An air manifold rides on the wrist cuff of a hand-exercise glove. Please design what holds it there.

The cuff's outside is faced with loops and curves at a radius of 47 mm round the wrist. The manifold's underside has a hollow of 48.1 mm radius about the same axis, 45.6 mm wide straight across, which is 47.5 mm round the curve, and more than 40 mm long along the arm. So there is a gap of 1.1 mm between the two. The cuff is 2 mm thick and ends under the manifold: the rear 15 mm of the hollow reaches past it, over the bare arm.

A hose leaves the manifold's rear edge, 21 mm to one side of its middle, and will be tugged. The hold should stand a lift of 4 N on the hose, yet a person must be able to take the manifold off by hand for cleaning. Nothing hard may press into the wrist. Quantity: 50,000 a year.

The cuff already offers loops, so hook tape with a self-adhesive back is enough, and it peels off by hand. It is a plain rectangle cut on a steel-rule die and pressed into the hollow, where it takes up the curve.

The tape is 1.5 mm thick in a gap of 1.1 mm. The hooks therefore sink 0.4 mm into the loops, and the manifold does not rock.

Round the wrist the pad is 44 mm, which nearly fills the 47.5 mm hollow and leaves about 1.7 mm at each side, so no edge of tape sticks out to catch. Along the arm it is 28 mm, and its rear edge goes 15 mm in front of the hollow's rear end, flush with the edge of the cuff; farther back there are no loops to hold it. The load is a peel from the rear edge, not a straight pull, so it lets go well below what the area suggests. I estimate about 5 N of lift on the hose, against the 4 N asked. That needs a test with the real tape, lifted at the hose itself, which starts the peel at one corner.

Behind the cuff the bare hollow stands 3.1 mm above the line of the cuff's inside, 1.1 mm of gap and 2 mm of cloth, so nothing hard rests on an arm that runs on straight. But a forearm thickens toward the elbow, and a wrist bent back brings it up toward the hollow. A push down on the rear edge could also tip the manifold toward the skin. All three must be tried on the arm too.

CAD program (build123d, mm):

```python
"""Manifold pad, curved as in its place. Y runs along the arm, and the wrist's axis lies at x = -21.5, z = -46.6:
the pad is level at its -X edge and falls toward +X. The hooks are on the inside of the curve."""

import math
from build123d import *

FIT = 0.25  # play between mouldings that go together by hand


def pose(x, y, z, heading=0, pitch=0, roll=0):
    return Pos(x, y, z) * Rot(Z=heading) * Rot(Y=pitch) * Rot(X=roll)


def upright(x, y, z, heading=0, pitch=0, roll=0):
    """A frame whose Z looks at the user, turned from there."""
    return Pos(x, y, z) * Rot(X=90) * pose(0, 0, 0, heading, pitch, roll)


def point(frame, x=0, y=0, z=0):
    return (frame * Pos(x, y, z)).position


PITCH = 14  # from collar to collar
AXIS_H = 13  # the bellows' axis above the cloth
FOLDS = 4
FOLD_PITCH = 2
FOLDS_L = FOLDS * FOLD_PITCH
COLLAR_L = PITCH - FOLDS_L
STUD_PITCH = 8
STUD_HOLE_D = 3
CAP_BASE_L = 13.5
ELBOW_X = -7.5
ELBOW_ANGLE = 25
ELBOW_BACK = 3
BRACKET_L = 20
CLOTH, HOOK_TAPE = 2, 1.5
HAND = upright(-89, 0, 229, 34, 10, 17)  # on the crest of the cuff, at the knuckles
KNUCKLES = upright(-88.5, -2, 229, 22, -3, 14)  # on the middle finger's back
THUMB = upright(-146, 9, 251, 62, 23, -56)
FINGERS = ["index", "middle", "ring", "little"]
DIGITS = FINGERS + ["thumb"]
PATTERN = {"index": (-11.5, 23.5, 18), "middle": (0, 0, 0), "ring": (-3.5, -25, -12), "little": (-11, -46.5, -30)}  # x, y, heading, laid flat
SEAMS = [(12, -2, 31), (20, -6.5, 33.5), (21, -10, 22)]  # between two fingers: angle of the crease, x at the cuff, x of the web
ELBOW_TURN = {"index": (48, -1), "middle": (53, 5), "ring": (35, 13), "little": (4, -12), "thumb": (-48, 6)}  # of the elbow, and of its bracket
BENDS = {**{finger: {"knuckle": (3, 60), "middle joint": (2, 70), "end joint": (2, 50)} for finger in FINGERS[:3]},
         "little": {"knuckle": (2, 55), "middle joint": (2, 60), "end joint": (2, 45)},
         "thumb": {"knuckle": (4, 45), "end joint": (2, 55)}}
COLLARS = {digit: sum(count for count, _ in BENDS[digit].values()) - 1 for digit in DIGITS}
FINGER_W, WEB_R, FLARE_L = 28, 2, 13
TIP_L, THUMB_TIP_L = 43, 37  # from the last seam
INDEX_EDGE = [(24, 14, 20), (12, 17.5, 20), (-15, 14, 2), (-3, 2, 12)]  # toward the thumb, and back along the cuff
LITTLE_EDGE = [(-8, 0, 15), (-13, -14, 2)]
POCKET_R, THUMB_R = 12, 14  # outside
FLANGE_W = 4
TIP_W, THUMB_W = 2 * (POCKET_R + FLANGE_W), 2 * (THUMB_R + FLANGE_W)
SLEEVE_X = 36  # the sleeve starts at the thumb's web, so that knuckle and ball lie free
THUMB_EDGE = [(SLEEVE_X, THUMB_W / 2, 40), (14, FINGER_W / 2, 40), (-11, FINGER_W / 2, 2), (-2, 0, 14), (-5, -FINGER_W / 2, 2), (26, -FINGER_W / 2, 8), (SLEEVE_X, -THUMB_W / 2, 8)]
CUFF_R, CUFF_ARCH, CUFF_FLAT = 47, 96, 2.5
CUFF_THUMB_R, CUFF_LITTLE_R = 18, 20
CUFF_REAR, CUFF_PALM, CUFF_INNER_END, CUFF_OUTER_END = -111, -62, -121, 134  # flat: X round the wrist from the crest, Y to the fingers
CUFF_OUTLINE = [(CUFF_INNER_END, CUFF_REAR, 8), (CUFF_OUTER_END, CUFF_REAR, 24), (CUFF_OUTER_END, CUFF_PALM, 24), (82, CUFF_PALM, 14), (60, -21, 20), (26, -4, 40),
                (0, 2, 40), (-28, -5, 14), (-45, -26, 14), (-62, -33, 16), (-80, CUFF_PALM, 14), (CUFF_INNER_END, CUFF_PALM, 8)]
PATCH_L, PATCH_W, PATCH_R = 24, 11, 2
STRAP_END = 24
STRAPS = {"web_strap": (71, 22, 15, 26, [(16, 7, 14, 23), (48, 3, 12, -104)]),
          "thumb_strap": (91, 20, 16, 46, [(26, 10, 14, -7), (64, -10, 14, 30)]),
          "index_strap": (151, 14, 9, 95, [(36, 20, 20, -30), (125, -3, 9, -166)]),
          "ring_strap": (145, 14, 9, 95, [(36, -38, 20, -41), (112, -12, 8, -172)])}
TUBE_D = 6.5
TAG_T = 0.3
TAG_D = 21
TAG_REACH = 24
TAG_BAND_W = 11
TAG_WRAP = 300
PAD_SINK = 0.4
KEEL_R = CUFF_R + HOOK_TAPE - PAD_SINK
PAD_L = 28
PAD_W = 44
UNIT_W = 105
UNIT_H = 88
UNIT_R = 29
RIM = 2.2
LENS_T = 1
DIFFUSER_T = 0.5
MASK_SIZE = (52, 62)
MASK_R = 4
MOTOR_D = 24.4
FOAM_T = 2
FOAM_W = 26
FOAM_WRAP = 340


def outline(corners):
    """A polygon from corners (x, y) or (x, y, radius)."""
    with BuildSketch() as shape:
        with BuildLine():
            Polyline(*[c[:2] for c in corners], close=True)
        make_face()
        for x, y, *radius in corners:
            if radius:
                fillet(shape.vertices().sort_by_distance((x, y, 0))[0], radius[0])
    face = shape.face()
    return face if face.normal_at().Z > 0 else -face


def rounded(w, h, r):
    return [(x * w / 2, y * h / 2, r) for x, y in ((-1, -1), (1, -1), (1, 1), (-1, 1))]


def roll_length(roll, t):
    return math.radians(abs(roll[3])) * (roll[2] + t / 2)


def roll_move(roll, t, share=1):
    """Where the flat goes at that share of a roll (x of its middle, skew, inside radius, angle; positive is up)."""
    x, skew, radius, angle = roll
    line, arc, centre = Pos(x, 0, 0) * Rot(Z=skew), roll_length(roll, t), t + radius if angle > 0 else -radius
    return line * Pos(-arc / 2, 0, centre) * Rot(Y=-angle * share) * Pos(arc / 2 - share * arc, 0, -centre) * line.inverse()


def after(rolls, t):
    """Where the flat lies beyond these rolls."""
    return math.prod((roll_move(roll, t) for roll in rolls), start=Location())


def crest(rolls, k, t):
    """Stands a draped piece with the outside of the middle of its roll k at the origin, the flat's Y along X."""
    return Rot(Z=-90) * Pos(0, 0, -t) * (after(rolls[:k], t) * roll_move(rolls[k], t, 0.5)).inverse()


def lying(rolls, t, x):
    """Where the flat lies at x, if its rolls are square to it."""
    return math.prod((roll_move(roll, t, min(1, max(0, 0.5 + (x - roll[0]) / roll_length(roll, t)))) for roll in rolls), start=Location())


def unrolled(rolls, t, spot):
    """The place on the flat of a spot on the draped piece."""
    flat = Vector()
    for _ in range(8):
        flat = point(lying(rolls, t, flat.X).inverse(), *spot)
    return round(flat.X, 1), round(flat.Y, 1)


def draped(corners, t, rolls=(), holes=()):
    """A flat cut-out with its holes for studs, taken round its rolls one after another along X."""
    flat = rest = outline(corners)
    zones = []
    for k, roll in enumerate(rolls):
        line, arc, place = Pos(roll[0], 0, 0) * Rot(Z=roll[1]), roll_length(roll, t), after(rolls[:k], t)
        zones.append(place * Solid.extrude(rest.split(Plane(line * Pos(-arc / 2, 0, 0) * Rot(Y=90)), Keep.BOTTOM), (0, 0, t)))
        rest = rest.split(Plane(line * Pos(arc / 2, 0, 0) * Rot(Y=90)), Keep.TOP)
        steps, sections = max(6, round(abs(roll[3]) / 8), round(arc / 2.5)), []
        for share in (i / steps for i in range(steps + 1)):
            across = flat.intersect(line * Edge.make_line(((share - 0.5) * arc, -500), ((share - 0.5) * arc, 500)))
            a, b = sorted((Vector(v) for v in across.vertices()), key=lambda v: v.Y)
            sections.append(place * roll_move(roll, t, share) * Wire.make_polygon([a, b, b + Vector(0, 0, t), a + Vector(0, 0, t)]))
        zones.append(Solid.make_loft(sections))
    zones.append(after(rolls, t) * Solid.extrude(rest, (0, 0, t)))
    with BuildPart() as cloth:
        for zone in zones:
            add(zone)
        for x, y in holes:
            with Locations(lying(rolls, t, x) * Pos(x, y, t / 2)):
                Cylinder(STUD_HOLE_D / 2, 2 * t, mode=Mode.SUBTRACT)
    return cloth.part


def laid(finger):
    x, y, heading = PATTERN[finger]
    return pose(x, y, 0, heading)


def seam(k):
    """The seam between finger k and the next, on the flat pattern."""
    x, y, heading = ((a + b) / 2 for a, b in zip(PATTERN[FINGERS[k]], PATTERN[FINGERS[k + 1]]))
    return pose(x, y, 0, heading)


def crease(k):
    return seam(k) * Rot(X=SEAMS[k][0]) * seam(k).inverse()


FRAME = {"index": KNUCKLES * crease(0).inverse() * laid("index"), "middle": KNUCKLES, "ring": KNUCKLES * crease(1) * laid("ring"),
         "little": KNUCKLES * crease(1) * crease(2) * laid("little"), "thumb": THUMB}
ELBOW = {d: FRAME[d] * Pos(ELBOW_X, 0, AXIS_H) * Rot(X=ELBOW_TURN[d][0]) * Rot(Y=ELBOW_ANGLE) * Pos(-ELBOW_BACK, 0, 0) for d in DIGITS}
BRACKET = {d: ELBOW[d] * Rot(X=ELBOW_TURN[d][1] - ELBOW_TURN[d][0]) * Pos(0, 0, -AXIS_H) for d in DIGITS}


def collar_x(k):
    return (k + 0.5) * PITCH


def groups(digit, joint):
    """The groups of folds that share a joint's bend."""
    counts = [count for count, _ in BENDS[digit].values()]
    n = list(BENDS[digit]).index(joint)
    return range(sum(counts[:n]), sum(counts[:n + 1]))


def seam_x(digit, joint):
    """Where the length of cloth for that joint starts: under its first folds, midway between two rows of studs."""
    return groups(digit, joint)[0] * PITCH


COLLAR_PLATE, CAP_PLATE, BRACKET_PLATE = Rot(Z=90), Pos(CAP_BASE_L / 2, 0, 0), Pos(-BRACKET_L / 2, 0, 0)


def clip_at(digit, k):
    """The collar in front of group k, on its digit; the cap comes after the last group."""
    return Pos(collar_x(k) - (COLLAR_L / 2 if k == COLLARS[digit] else 0), 0, 0)


def plate_at(digit, k):
    return clip_at(digit, k) * (CAP_PLATE if k == COLLARS[digit] else COLLAR_PLATE)


def studs(plate):
    return [tuple(point(plate, side * STUD_PITCH / 2))[:2] for side in (-1, 1)]


def seam_ends(finger, n):
    """Where seam n meets the cuff and the web, on that finger's cloth."""
    return [point(laid(finger).inverse() * seam(n), x) for x in SEAMS[n][1:]]


def knuckle_outline(finger):
    """The back of one finger from the cuff to beyond its knuckle, with half of the web on each side."""
    k, w, front = FINGERS.index(finger), FINGER_W / 2, seam_x(finger, "middle joint")

    def seam_side(n, side):
        rear, web = seam_ends(finger, n)
        return [(web.X + 0.2, side * w, min(WEB_R, 0.8 * (abs(web.Y) - w))), (web.X, web.Y), (rear.X, rear.Y)]

    thumb_side = seam_side(k - 1, 1) if k else INDEX_EDGE
    little_side = seam_side(k, -1)[::-1] if k < 3 else LITTLE_EDGE
    return [(front, -w), (front, w), *thumb_side, *little_side]


def both_sides(side):
    return [(x, -y, *r) for x, y, *r in side] + side[::-1]


def tip_outline(length, width):
    return both_sides([(0, width / 2), (length, width / 2, width / 2 - 0.1)])


def cuff_rolls():
    turn, arch = 180 - CUFF_ARCH / 2, (0, 0, CUFF_R - CLOTH, -CUFF_ARCH)

    def side(way_round, radius):
        roll = (0, 0, radius - CLOTH, -turn)
        return (way_round * (roll_length(arch, CLOTH) / 2 + CUFF_FLAT + roll_length(roll, CLOTH) / 2), *roll[1:])

    return [side(-1, CUFF_THUMB_R), arch, side(1, CUFF_LITTLE_R)]


def tag_cut():
    roll = (0, 0, TUBE_D / 2, -TAG_WRAP)
    arc, r, w = roll_length(roll, TAG_T), TAG_D / 2, TAG_BAND_W / 2
    neck = math.sqrt(r * r - w * w)
    start, span = math.asin(w / r), 2 * math.pi - 2 * math.asin(w / r)
    corner = r / math.cos(span / 8)
    disc = [(-TAG_REACH + corner * math.cos(a), corner * math.sin(a), r - 0.1) for a in (start + span * k / 8 for k in (1, 3, 5, 7))]
    return [(arc + 0.6, -w), (arc + 0.6, w), (neck - TAG_REACH, w), *disc, (neck - TAG_REACH, -w)], TAG_T, [(arc / 2, *roll[1:])]


def foam_cut():
    roll = (0, 0, MOTOR_D / 2, -FOAM_WRAP)
    s, w = roll_length(roll, FOAM_T) / 2 + 1, FOAM_W / 2
    return [(-s, -w), (s, -w), (s, w), (-s, w)], FOAM_T, [roll]


def strap_cut(length, end_w, waist_w, waist_x, rolls):
    return both_sides([(-STRAP_END, end_w / 2, end_w / 2 - 1), (waist_x, waist_w / 2, 60), (length, waist_w / 2)]), CLOTH, rolls


def pad_cut():
    roll = (0, 0, KEEL_R - HOOK_TAPE, -math.floor(math.degrees(PAD_W / KEEL_R)))
    return rounded(PAD_W, PAD_L, 0.1), HOOK_TAPE, [roll]


def back_holes(digit, joint):
    start = seam_x(digit, joint)
    return [(x - start, y) for k in groups(digit, joint) for x, y in studs(plate_at(digit, k))]


CUFF = HAND * crest(cuff_rolls(), 1, CLOTH)
CUFF_HOLES = [unrolled(cuff_rolls(), CLOTH, point(CUFF.inverse() * BRACKET[d], x, y, -CLOTH / 2)) for d in DIGITS for x, y in studs(BRACKET_PLATE)]
CUTS = {**{f"{finger}_knuckle": (knuckle_outline(finger), CLOTH, [], back_holes(finger, "knuckle")) for finger in FINGERS},
        "finger_back": (both_sides([(0, FINGER_W / 2), (FLARE_L, TIP_W / 2, 40), (2 * PITCH, TIP_W / 2)]), CLOTH, [], back_holes("middle", "middle joint")),
        "fingertip_back": (tip_outline(TIP_L, TIP_W), CLOTH, [], back_holes("middle", "end joint")),
        "thumb_back": ([*both_sides([(seam_x("thumb", "end joint"), THUMB_W / 2)]), *THUMB_EDGE], CLOTH, [], back_holes("thumb", "knuckle")),
        "thumb_tip_back": (tip_outline(THUMB_TIP_L, THUMB_W), CLOTH, [], back_holes("thumb", "end joint")),
        "cuff": (CUFF_OUTLINE, CLOTH, cuff_rolls(), CUFF_HOLES),
        **{name: strap_cut(*sizes) for name, sizes in STRAPS.items()},
        "hook_patch": (rounded(PATCH_L, PATCH_W, PATCH_R), HOOK_TAPE, []),
        "manifold_pad": pad_cut(),
        "valve_tag": tag_cut(),
        "pump_foam": foam_cut(),
        "lens": (rounded(UNIT_W - 2 * (RIM + FIT), UNIT_H - 2 * (RIM + FIT), UNIT_R - RIM - FIT), LENS_T, []),
        "diffuser": (rounded(*MASK_SIZE, MASK_R), DIFFUSER_T, [])}

result = draped(*CUTS['manifold_pad'])
```
